Two controller cables enter a robot's base through glands in a small steel plate. Behind it they part onto five connectors, and something must hold these.

Seen from outside, x counts from the base's middle and y from the table. The glands are at (12, 60) and (12, 28). The plate's back is free from x = −27 to 29 and y = 22 to 71, and has three M3 clearance holes at x = −19.5, y = 31, 48 and 65; the screws come from outside. The base's opening ends at x = 52. The connectors should stay within 80 mm of the plate.

Their snap-in cut-outs are 28 × 12, 12 × 12, 16 × 8, 27 × 7 and 13 × 7 mm, for 2 mm sheet. They stand 12 mm proud on the far side. The largest takes 60 N to unplug.

An earth wire with an M4 lug bonds the panel and must land here. 1,500 a year.

The conductors need length to part and bend between gland and connector, so the connectors stand well behind the plate. A Z of 2 mm DC01 does this with two bends: a foot on the plate's back, a web, and a shelf 60 to 62 mm deep. With the connectors on it, the whole reaches 74 mm.

The web lies at x = −8, beside the glands, so the cables run straight in past it. The shelf reaches x = 50 and is 45 mm high. Its cut-outs are in rows, the power connectors level with the upper gland and the signal ones near the lower.

The foot has three self-clinching M3 nuts, since its inner side cannot be reached with the panel on. An M4 clinch nut in the web takes the earth lug, and zinc plating keeps the bracket's own faces conductive. The gland plate and the panel are painted, and paint insulates: with the screws alone, nothing would assure the panel's bond to earth. So toothed lock washers go under the heads of the foot's three M3 screws and cut through the paint to the plate's steel. They are 0.4 mm thick, and M3 × 6 screws still reach through the nuts. From the plate to the panel the bond needs the same: the panel's designer is asked for toothed lock washers under the heads of the two M4 screws that hold the plate, and for nuts pressed into bare steel, with their threads masked from the paint. The bond through all five screws is still to be tested.

Unplugging with 60 N acts 34.5 mm from the screw row, where 32 mm of width remain: 96 MPa, below DC01's yield.

CAD program (build123d, mm):

```python
"""Harness bracket."""

from collections import namedtuple
from build123d import *

SHEET = 2
CLINCH_HOLE = 5.4
SMALL_CLINCH_HOLE = 4.2
HARNESS_SCREWS = [(-19.5, z) for z in (31, 48, 65)]  # with toothed lock washers under their heads, for the earth bond
HARNESS_LOW, HARNESS_HIGH, HARNESS_FOOT, HARNESS_WEB, HARNESS_TIP, HARNESS_DEPTH = 25, 70, -25, -8, 50, 62
Connector = namedtuple("Connector", "at cut")
ARM_POWER, J1_POWER = Connector((15, 60), (28, 12)), Connector((40, 60), (12, 12))  # 220 V: 2 x 6 and 2 x 2 poles at 4.2 mm
CONTROL = Connector((15, 45), (16, 8))  # 24 V: 2 x 4 poles at 3 mm
ARM_SIGNAL, J1_SIGNAL = Connector((15, 32), (27, 7)), Connector((40, 32), (13, 7))  # 5 V: 2 x 12 and 2 x 4 poles at 2 mm
CONNECTORS = (ARM_POWER, J1_POWER, CONTROL, ARM_SIGNAL, J1_SIGNAL)
HARNESS_EARTH = (-30, 58)  # on the web: z from the gland plate's back, and y
BEND_R = 2


def rod(d, low, high, centre=(0, 0)):
    return Solid.make_cylinder(d / 2, high - low, Plane((*centre, low)))


def folded(line, thickness, radius):
    """The section of a bent sheet: its left face follows the line, with that inner radius in each bend."""
    points = [Vector(p) for p in line]
    ways = [(b - a).normalized() for a, b in zip(points, points[1:])]
    right = [Vector(w.Y, -w.X) for w in ways]
    mitres = [right[0], *[(a + b) / (1 + a.dot(b)) for a, b in zip(right, right[1:])], right[-1]]
    others = [p + m * thickness for p, m in zip(points, mitres)]
    section = Face(Wire.make_polygon(others + points[::-1]))
    for k in range(1, len(points) - 1):
        leftward = ways[k - 1].cross(ways[k]).Z > 0
        for corner, inside in ((points[k], leftward), (others[k], not leftward)):
            section = section.fillet_2d(radius + thickness * (not inside), [section.vertices().sort_by_distance(corner)[0]])
    return section


HARNESS_LINE = [(HARNESS_FOOT, 0), (HARNESS_WEB + SHEET, 0), (HARNESS_WEB + SHEET, SHEET - HARNESS_DEPTH), (HARNESS_TIP, SHEET - HARNESS_DEPTH)]

with BuildPart() as bracket:
    extrude(Plane.XZ.offset(-HARNESS_LOW) * folded(HARNESS_LINE, SHEET, BEND_R), HARNESS_HIGH - HARNESS_LOW, dir=(0, 1, 0))
    with Locations(*HARNESS_SCREWS):
        add(rod(SMALL_CLINCH_HOLE, -SHEET, 0), mode=Mode.SUBTRACT)
    for connector in CONNECTORS:
        with Locations((*connector.at, -HARNESS_DEPTH)):
            Box(*connector.cut, 2 * SHEET, mode=Mode.SUBTRACT)
    with Locations(Location((HARNESS_WEB, HARNESS_EARTH[1], HARNESS_EARTH[0]), (0, 90, 0))):
        add(rod(CLINCH_HOLE, 0, SHEET), mode=Mode.SUBTRACT)

result = bracket.part
```
